On a water-squirting toy, a small plate closes the opening round the nozzle, so that drips stay outside and the nozzle looks neatly framed.

Measure from the nozzle's axis and from the floor of the recess in which the opening lies. The opening is 6.5 mm wide and runs from 4.4 mm below the axis to 3.1 mm above it. Its upper corners have a radius of 2.9 mm, the lower ones 0.4 mm. The wall is 2 mm thick, and the plate goes in from behind.

The nozzle comes from behind later and is held elsewhere. Its body is 4.2 mm across and ends 0.9 mm behind the recess floor. A 2.5 mm tip goes on to 0.6 mm in front of the floor. A fixed ring round the nozzle begins 3.1 mm behind the floor.

No load except a poking finger. Quantity: 100,000 each year.

A finger can push from the front, and assembly happens from behind, so the plate needs something behind the wall. A flange 1 mm thick reaches 1 mm past the opening all round and is glued to the wall's back. If the glue lets go, the fixed ring 0.1 mm behind still keeps the plate in.

The front part fills the opening with a gap of 0.06 mm and stands 0.1 mm proud of the recess floor, with a 0.3 mm bevel on its edge.

The hole is stepped like the nozzle. In front it is 2.6 mm for the tip. Behind it is 4.11 mm for the 4.2 mm body, a press of 0.09 mm that keeps drips from running in along the nozzle. It doesn't have to hold the nozzle. Both steps have 45° lead-ins, because the nozzle is pushed in blind.

ABS is stiff enough and glues well. The tool is a plain two-part mould, parted at the flange's back.

CAD program (build123d, mm):

```python
"""Nozzle plate, drawn where it sits in the toy robot: the nozzle's axis lies at x = 0, z = 91.8, the recess floor at y = -15.8, and y runs to the back."""

import math
from build123d import *

WALL = 2
DRAFT = 0.6
PRESS = 0.09
NOZZLE_Z = 91.8
NOZZLE_D = 2.5
RECESS_Y = -15.8
PLATE_W, PLATE_Z = 6.5, (87.4, 94.9)
PLATE_BACK = RECESS_Y + WALL
NOZZLE_BODY_D = 4.2


def front(y=0.0):
    """The plane across the robot at y, as seen from the front: x to the right, z up."""
    return Plane.XZ.offset(-y)


def lean(length, draft=DRAFT):
    return abs(length) * math.tan(math.radians(draft))


def peg(tip, root, d, draft=DRAFT):
    """A boss or hole that is d across at its tip and widens by the draft toward its root."""
    way = Vector(root) - Vector(tip)
    plane = Plane(tip, z_dir=way)
    return Solid.make_cone(d / 2, d / 2 + lean(way.length, draft), way.length, plane) if draft else Solid.make_cylinder(d / 2, way.length, plane)


def peg_y(at, tip, root, d, draft=DRAFT):
    return peg((at[0], tip, at[1]), (at[0], root, at[1]), d, draft)


def prism(face, y0=-60.0, y1=0.0):
    """A front view outline drawn out along y."""
    return Solid.extrude(front(y0) * face, (0, y1 - y0, 0))


def arch(width, span, grow=0.0):
    """The outline of the nozzle's recess or plate: square below and round above."""
    with BuildSketch() as s:
        with Locations((0, sum(span) / 2)):
            Rectangle(width + 2 * grow, span[1] - span[0] + 2 * grow)
        fillet(s.vertices().group_by(Axis.Y)[-1], 0.45 * width + grow)
        fillet(s.vertices().group_by(Axis.Y)[0], 0.4 + max(grow, 0))
    return s.face()


face = RECESS_Y - 0.1
with BuildPart() as p:
    add(prism(arch(PLATE_W, PLATE_Z, -0.06), face, PLATE_BACK))
    chamfer(p.faces().sort_by(Axis.Y)[0].edges(), 0.3)
    add(prism(arch(PLATE_W, PLATE_Z, 1), PLATE_BACK, PLATE_BACK + 1))
    add([peg_y((0, NOZZLE_Z), -20, -10, NOZZLE_D + 0.1, 0), peg_y((0, NOZZLE_Z), face + 1, -10, NOZZLE_BODY_D - PRESS, 0)], mode=Mode.SUBTRACT)
    add([peg_y((0, NOZZLE_Z), y - deep, y + 0.01, d, 45) for y, deep, d in ((PLATE_BACK + 1, 0.5, NOZZLE_BODY_D - PRESS), (face + 1, 0.3, NOZZLE_D + 0.1))], mode=Mode.SUBTRACT)  # lead-ins

result = p.part
```
